Two links joined at a knee hold a folding chair open, and this is the one that carries the stop. Its datum is the 6 mm rivet in the leg; the knee, also a 6 mm rivet, is 106 mm away. The other link is a flat strip 20 mm wide and 3 mm thick, lying beside this one with a 1.6 mm washer between them. Its tail is rounded to a radius of 13.5 mm about the knee, so that it can turn under the stop. The knee must stop 2 to 5 mm below the line of the two end rivets, which are 212 mm apart, and fold upward through 172°. Both links work in a 13 mm gap between two legs. The leg splays, so the link rocks 4° on its end rivet. The brace is pressed endwise with about 745 N, or an estimated 990 N when the sitter leans back. Yearly quantity: 20,000.

Sideways buckling over the whole 212 mm sets the thickness. A 20 × 2 mm strip fails at about 615 N, while 3 mm holds about 2,080 N. I use S355 steel 20 × 3 mm, with a rib 1.5 mm high pressed along the middle for more stiffness.

The knee's hole is 3.5 mm below the link's middle line. A lip folded from the upper edge reaches across the washer and the other link, with 1 mm to spare, and lands on that link's edge when the two are in line. At 745 N the lip's end, 16 mm past the knee, takes 745 × 3.5 / 16 = 163 N, which is little for a fold 29 mm long. A relief beside the fold keeps the bend from tearing.

The leg's eye is 6.4 mm, so that it can rock; the knee's hole is 6.2 mm. Progressive dies pierce, rib, trim and bend the strip, and zinc plating follows.

CAD program (OpenSCAD, mm):

```openscad
// Rear stop link. lip: 1 if its stop is folded toward +Z, -1 toward -Z. A stop link's upper edge is toward -Y.

$fn = 96;
eps = 0.01;

PIVOT_Z = 300;
SLOPE = 47;  // the legs' angle to the floor
SPLAY = 5;  // the legs' spread to front and rear
CROSS_Y = 175;  // middle of each cross
LEG_T = 20;
RIVET_D = 6;
RIVET_PLAY = 0.2;
WASHER_T = 1.6;
BRACE_X = 156;
LINK_W = 20;
LINK_T = 3;
KNEE_DROP = 3.5;  // how far past centre the knee locks
LINK_TAIL = 16;
LIP_FROM = -13;
LIP_R = 2.4;
LIP_RELIEF = 3.5;
LINK_R = 1.5;
RIB_FROM = 28.5;  // from the knee
RIB_TO = 85;
RIB_W = 3;
RIB_H = 1.5;
EYE_D = 6.4;
ROCK = 0.4;  // the links are flat and the legs splay, so each eye has room to rock 4 degrees on its rivet
STANDOFF = 3;  // from the inner leg, so that the link clears its face
KNEE_PLAY = 0.05;  // end play at the knee
GAP = STANDOFF + 2 * (ROCK + LINK_T + WASHER_T) + KNEE_PLAY;  // between the legs of a cross
APEX = 2550;  // a brace swings about axes that meet so far along the pivot's, which keeps its knee between the legs
LIP_H = WASHER_T + LINK_T + 1;  // from the link's face, across its mate
LIP_ROOT = LINK_W / 2 - sqrt(pow(LIP_R, 2) - pow(LIP_R - WASHER_T, 2));  // the fold starts here, and meets the mate's edge when the links are in line

// The middle of a link's eye, on its end rivet. hand: 1 on the outer rear leg, -1 on the inner
function eye(hand) =
    let (
        rise = hand < 0 ? STANDOFF + ROCK + LINK_T / 2 : -LEG_T - WASHER_T - ROCK - LINK_T / 2,
        offset_y = hand * (LEG_T + GAP) / 2 / cos(SPLAY),
        stagger = offset_y * sin(SPLAY),  // keeps square holes in line on the two legs of a cross
        x = BRACE_X + stagger,
        z = LEG_T / 2 + rise,
        along = x * cos(SPLAY) + z * sin(SPLAY),
        across = CROSS_Y + offset_y - x * sin(SPLAY) + z * cos(SPLAY)
    )
    [hand * along * cos(SLOPE), -across, PIVOT_Z + along * sin(SLOPE)];

// From eye to knee. The two links of a brace are parallel.
function link_length() =
    let (
        own = eye(-1),
        mate = eye(1),
        radial = (own + mate) / 2 - [0, 0, KNEE_DROP] - [0, APEX, PIVOT_Z],
        out = radial / norm(radial),
        span = mate - own
    )
    norm(span - out * (span * out)) / 2;

LINK_L = link_length();

lip = -1;

half = LINK_W / 2;
relief = LIP_ROOT - 1.1 * LINK_R;
bend_r = LIP_R + LINK_T;
bend_z = LINK_T / 2 + lip * (LIP_R + LINK_T / 2);
tip_z = bend_z + lip * (LIP_H - LIP_R);
step = 360 / $fn;

// The flat of the link without its lip
module link() {
    linear_extrude(LINK_T)
        difference() {
            // the two corners of the relief
            offset(r = -LINK_R) offset(delta = LINK_R)
                union() {
                    circle(r = half);
                    polygon([
                        [0, half],
                        // the tail's lower corner
                        for (a = [90 : -step : 0])
                            [LINK_L + LINK_TAIL - LINK_R + LINK_R * cos(a), half - LINK_R + LINK_R * sin(a)],
                        [LINK_L + LINK_TAIL, -LIP_ROOT],
                        [LINK_L + LIP_FROM, -LIP_ROOT],
                        [LINK_L + LIP_FROM, -relief],
                        [LINK_L + LIP_FROM - LIP_RELIEF, -relief],
                        [LINK_L + LIP_FROM - LIP_RELIEF, -half],
                        [0, -half]
                    ]);
                }
            circle(d = EYE_D);
            translate([LINK_L, KNEE_DROP]) circle(d = RIVET_D + RIVET_PLAY);
        }
}

// folded over the mate's upper edge
module fold() {
    translate([LINK_L + LIP_FROM, 0, 0])
        rotate([90, 0, 90])
            linear_extrude(LINK_TAIL - LIP_FROM)
                polygon([
                    [-LIP_ROOT + eps, bend_z - lip * bend_r],
                    for (a = [0 : step : 90])
                        [-LIP_ROOT - bend_r * sin(a), bend_z - lip * bend_r * cos(a)],
                    [-LIP_ROOT - bend_r, tip_z],
                    [-LIP_ROOT - LIP_R, tip_z],
                    for (a = [90 : -step : 0])
                        [-LIP_ROOT - LIP_R * sin(a), bend_z - lip * LIP_R * cos(a)],
                    [-LIP_ROOT + eps, bend_z - lip * LIP_R]
                ]);
}

// the pressed rib
module rib() {
    hull()
        for (x = [RIB_FROM, RIB_TO])
            translate([LINK_L - x + (x == RIB_FROM ? -1 : 1) * RIB_W / 2, 0, -eps])
                cylinder(h = RIB_H + eps, r1 = RIB_W / 2 + RIB_H + eps, r2 = RIB_W / 2);
}

difference() {
    union() {
        link();
        fold();
        translate([0, 0, LINK_T]) rib();
    }
    rib();
}
```
